To measure the current that a microscope's beam leaves in the sample, the turning platter must be insulated from the table under it. This part sits between the two and holds the platter's bearing.

Take the table's top as z = 0. The table has a flat-bottomed pocket, Ø25 × 8 deep, with metal screw heads just below its floor. The bearing is 21 outside, 10 inside and 5 high, and its top is level with the table. Its inner ring turns with the platter and is 15.4 across. The platter's shaft ends level with the bearing's underside.

The sample weighs up to 250 g, with its centre up to 40 mm above the bearing, and the stage tilts to 75°. The platter must run true. Surroundings: vacuum at 10⁻⁵ mbar, room temperature. We build 60 a year.

Insulation, low outgassing and a true seat for the bearing are what count, and PEEK offers all three. The load is slight: 0.25 kg × 9.81 × 40 mm = 98 N·mm at most from the sample.

The sleeve is turned from rod, with the outside and the bearing's seat cut in one chucking, so the two share one axis. It measures 24.94 in the Ø25 pocket and 21.05 round the Ø21 bearing. Those gaps of about 0.03 mm a side are for vacuum epoxy. Together they can leave the bearing up to 0.055 mm off the pocket's centre. That shifts the turning axis, but the platter still runs true about it. A press fit could squeeze the small bearing, and PEEK would slowly relax under it.

The wall between bearing and table is 1.9 mm. Below the bearing stands a 3 mm lip, which keeps bearing and shaft clear of the pocket's floor and the screw heads. The lip's bore is 18, so it carries only the outer ring and stays 1.3 mm clear of the turning one. A small chamfer at the foot leads the sleeve into the pocket.

The part in build123d (millimetres):

```python
"""Platter sleeve."""

from functools import cache
from build123d import *

CUT = Mode.SUBTRACT
TOP = Plane.XY
platter_sleeve_d = 25
platter_bearing_d = 21
platter_bearing_h = 5
CENTRE = [(0, 0)]


def outline(points):
    """A polygon; a third number rounds that corner."""
    with BuildSketch() as sketch:
        Polygon(*[p[:2] for p in points], align=None)
        for x, y, r in (p for p in points if len(p) > 2 and p[2]):
            fillet(sketch.vertices().sort_by_distance((x, y, 0))[0], r)
    return sketch.sketch


def prism(shape, z0, z1, on=TOP, mode=Mode.ADD):
    sketch = outline(shape) if isinstance(shape, list) else shape
    extrude(on.offset(z0) * sketch, z1 - z0, dir=on.z_dir, mode=mode)


def boss(d, z0, z1, at=CENTRE, on=TOP, mode=Mode.ADD):
    with BuildSketch() as sketch:
        with Locations(*at):
            Circle(d / 2)
    prism(sketch.sketch, z0, z1, on, mode)


def drill(d, z0, z1, at=CENTRE, on=TOP):
    boss(d, z0, z1, at, on, CUT)


def turned(profile, on=TOP, mode=Mode.ADD, arc=360):
    """A profile of (radius, height) revolved about the plane's z."""
    half = Plane(on.origin, x_dir=on.x_dir, z_dir=-on.y_dir)
    revolve(half * outline(profile), Axis(on.origin, on.z_dir), arc, mode=mode)


def stepped(z, *steps, bore=0, on=TOP, mode=Mode.ADD):
    """A shaft from height z, in steps of (diameter, up to height)."""
    profile = [(bore / 2, z)]
    for d, to in steps:
        profile += [(d / 2, z), (d / 2, to)]
        z = to
    turned([*profile, (bore / 2, z)], on, mode)


def lead_in(part, size, *rims):
    """Chamfers round edges about z, each given as (diameter, height)."""
    rounds = part.edges().filter_by(GeomType.CIRCLE)
    chamfer([e for d, z in rims for e in rounds if abs(e.radius - d / 2) < 0.01 and (e.arc_center - Vector(0, 0, z)).length < 0.01], size)


@cache
def make_platter_sleeve():  # insulates the platter, so that the specimen current can be measured
    with BuildPart() as part:
        stepped(-8, (platter_sleeve_d - 0.06, 0), bore=18)
        drill(platter_bearing_d + 0.05, -platter_bearing_h, 0)
        lead_in(part, 0.4, (platter_sleeve_d - 0.06, -8))
    return part.part


result = make_platter_sleeve()
```
